- Lower of two parallel plates, 44 mm apart, that form the centre frame of a six-rotor cargo drone. 40 a year.
- Datum: aircraft centre, x toward the tail.
- Arms every 60° from 30°, each clamped at 125 and 228 mm by M4 screws 22 mm either side.
- Full thrust pulls an outer clamp up with 1.13 kN and pushes the inner one down with 0.98 kN. A loaded landing turns each leg socket with 96 N m. Both plates share this.
- Leg sockets at x ±108, y ±159.7, each with M4 screws at ±13.5, ±19.5 about its centre. The 22 mm legs splay 21° in y and cross the plate at y ±168.6.
- M5 posts at ±70, ±128 pull down with 230 N each.
- Power board: M3 on a 68 mm radius, at 60, 120, 240 and 300°.
- Leads rise at nose and tail, beyond 190 mm and within y ±70.
- Four 2 mm aerial leads come up between the arms: two at 180°, 126 mm out, and two at 240°, 122 mm out, all within 29 mm of those lines.
- The shell is 242 mm from centre to side, with 100 mm corner radii. Salt air.

The clamp forces make a couple of 0.98 kN × 103 mm = 101 N m, a little more than a leg's. Two plates whose middles are 46 mm apart carry that as about 2.2 kN of push and pull, so thin sheet is enough. I use 2 mm 6061-T6, laser-cut and then anodised against salt. All 48 screw holes come from the same cut, so the arms' pattern needs no jig.

The outline is a hexagon, 224 mm from centre to side, which stays at least 12 mm inside the shell. At nose and tail it is cut back to 186 mm over a width of 150 mm, to let the leads rise.

Windows of 80 × 44 mm lie under each arm between its clamps, where the arm itself spans the gap. More windows between the arms and a 104 mm eye in the middle save weight. The windows at 180 and 240° also let the aerial leads through. The legs pass through slots of 26 × 23 mm, since a 22 mm tube at 21° needs 24.3 mm in the direction of its lean.

CAD program (CadQuery, mm):

```python
"""Lower plate."""

import math
import cadquery as cq

ARM_Z = 695  # arm axes above the ground
ARM_ANGLES = (30, 90, 150, 210, 270, 330)
CLEAR = {3: 3.4, 4: 4.5, 5: 5.5}
PLATE_T, PLATE_GAP = 2, 44
PLATE_FLAT, PLATE_CORNER, PLATE_WAIST, PLATE_WAIST_W, PLATE_EYE = 224, 45, 186, 150, 104
SPOKE_WINDOW_R, SPOKE_WINDOW = 177, (80, 44)
LOWER_WINDOW = ((74, 14), (136, 38))
CLAMP_RS = (125, 228)
CLAMP_BOLT_Y = 22
SOCKET_BOLTS = (13.5, 19.5)
POST_X = 70
POST_Y = 128
BOARD_SCREW_R = 68
BOARD_SCREW_ANGLES = (60, 120, 240, 300)
LEG_D = 22
LEG_X = 108
LEG_SPLAY = 21
SKID_Y = 420
CAP_D = 34
SKID_Z = CAP_D / 2
LEG_Y = SKID_Y - (ARM_Z - SKID_Z) * math.tan(math.radians(LEG_SPLAY))  # where the leg passes the arm axes' height
SIDES = (1, -1)


def tan(degrees):
    return math.tan(math.radians(degrees))


def polar(radius, degrees):
    return radius * math.cos(math.radians(degrees)), radius * math.sin(math.radians(degrees))


def four(x, y):
    return [(a * x, b * y) for b in SIDES for a in SIDES]


def six_sided(flat, corner):
    corners = [polar(flat / math.cos(math.radians(30)), a) for a in ARM_ANGLES]
    return cq.Workplane("XY").polyline(corners).close().extrude(PLATE_T).edges("|Z").fillet(corner)


CLAMP_BOLTS = [
    (cq.Location((0, 0, 0), (0, 0, 1), a) * cq.Location((r, s * CLAMP_BOLT_Y, 0))).toTuple()[0][:2]
    for a in ARM_ANGLES
    for r in CLAMP_RS
    for s in SIDES
]
LEG_SOCKET_BOLTS = [(x + u, y + v) for x, y in four(LEG_X, LEG_Y) for u, v in four(*SOCKET_BOLTS)]
FRAME_BOLTS = CLAMP_BOLTS + LEG_SOCKET_BOLTS
BOARD_SCREWS = [polar(BOARD_SCREW_R, a) for a in BOARD_SCREW_ANGLES]


def centre_plate(window_size):
    (near, narrow), (far, wide) = window_size
    window = (
        cq.Workplane("XY")
        .polyline([(near, -narrow), (far, -wide), (far, wide), (near, narrow)])
        .close()
        .extrude(PLATE_T)
        .edges("|Z")
        .fillet(10)
        .val()
    )
    spoke_window = cq.Workplane("XY").rect(*SPOKE_WINDOW).extrude(PLATE_T).edges("|Z").fillet(12).val()
    waists = (
        cq.Workplane("XY")
        .pushPoints([(s * PLATE_FLAT, 0) for s in SIDES])
        .rect(2 * (PLATE_FLAT - PLATE_WAIST), PLATE_WAIST_W)
        .extrude(PLATE_T)
        .edges("|Z")
        .fillet(20)
    )
    return (
        six_sided(PLATE_FLAT, PLATE_CORNER)
        .cut(waists)
        .edges("|Z")
        .filter(lambda e: abs(e.Center().x) > PLATE_FLAT - 1 and abs(e.Center().y) < PLATE_WAIST_W / 2 + 1)
        .fillet(6)
        .cut(
            cq.Workplane("XY")
            .polarArray(SPOKE_WINDOW_R, ARM_ANGLES[0], 360, 6)
            .eachpoint(lambda loc: spoke_window.moved(loc))
        )
        .cut(cq.Workplane("XY").polarArray(0, 0, 360, 6).eachpoint(lambda loc: window.moved(loc)))
        .pushPoints(FRAME_BOLTS)
        .circle(CLEAR[4] / 2)
        .cutBlind(PLATE_T)
    )


result = (
    centre_plate(LOWER_WINDOW)
    .pushPoints([(0, 0)])
    .circle(PLATE_EYE / 2)
    .cutBlind(PLATE_T)
    .pushPoints(four(LEG_X, LEG_Y + (PLATE_GAP + PLATE_T) / 2 * tan(LEG_SPLAY)))
    .slot2D(LEG_D + 4, LEG_D + 1, 90)
    .cutBlind(PLATE_T)
    .pushPoints([(s * (PLATE_WAIST + LOWER_WINDOW[1][0]) / 2, 0) for s in SIDES])
    .slot2D(84, 26, 90)
    .cutBlind(PLATE_T)
    .pushPoints(four(POST_X, POST_Y))
    .circle(CLEAR[5] / 2)
    .cutBlind(PLATE_T)
    .pushPoints(BOARD_SCREWS)
    .circle(CLEAR[3] / 2)
    .cutBlind(PLATE_T)
)
```
